The telescope of a motor-driven surveying instrument is front-heavy by about 12 kg·mm about its tilt axis, more than the motor can hold for long. Two equal weights, both centred 33 mm behind the axis, are to balance it.

One hangs under the telescope's floor, which is 4 mm thick; the other stands on a 3 mm deck above. Both have two 3.4 mm holes, 30 mm apart across the telescope, and M3 x 10 screws come through them into the weight.

For each there is room 46 mm wide, 24 mm from front to back (22 to 46 mm behind the axis) and 35 mm high. Boards and leads lie just in front. The space is closed and dry, but the telescope turns over, so nothing may work loose. With two in each instrument, that makes 2,000 a year.

Half of 12 kg·mm at 33 mm asks for about 180 g apiece. In aluminium that is 67 cm³, and the room holds only 39 cm³. Brass does it in 21 cm³, needs no coating indoors and taps easily.

A plain block is enough: 42 x 20 x 25 mm, sawn from flat bar and tumbled, 178 g. The bar gives two of the sizes and the saw the third. It keeps 2 mm free on each side and at least 1 mm in front, where the leads pass.

Two M3 holes 30 mm apart are drilled and tapped in a jig, 8 mm deep. The 10 mm screws reach 6 mm in through the floor and 7 mm through the deck, so one part serves both places and never meets the end of its thread. Two screws also keep it from turning, and medium-strength thread-locking compound keeps them from working loose.

CAD program (CadQuery, mm):

```python
"""Trim weight, standing on its tapped face at z = 0, as on the deck; under the floor it hangs the other way up.
The origin, midway between the holes, lies 33 mm behind the tilt axis; x runs across the telescope."""

import cadquery as cq

PITCH = {2: 0.4, 2.5: 0.45, 3: 0.5, 4: 0.7, 5: 0.8, 6: 1}  # ISO metric coarse
WEIGHT_SIZE = (42, 20, 25)
WEIGHT_SCREW_X = 15
WEIGHT_HOLES = [(x, 0, 0) for x in (-WEIGHT_SCREW_X, WEIGHT_SCREW_X)]


def pilot_depth(d, depth):
    """Depth of the full diameter that the drill leaves under a blind hole."""
    return depth + 2.2 * PITCH[d]


def hole_solid(d, depth):
    r = d / 2
    core = r - PITCH[d] / 2
    pilot = pilot_depth(d, depth)
    return (
        cq.Workplane("XZ")
        .polyline([(0, -0.4), (r, -0.4), (r, depth), (core, depth), (core, pilot), (0, pilot + 0.6 * core)])
        .close()
        .revolve(360, (0, 0), (0, 1))
    )


weight = cq.Workplane("XY").box(*WEIGHT_SIZE, centered=(True, True, False))
for at in WEIGHT_HOLES:
    weight = weight.cut(hole_solid(3, 8).translate(at))

result = weight
```
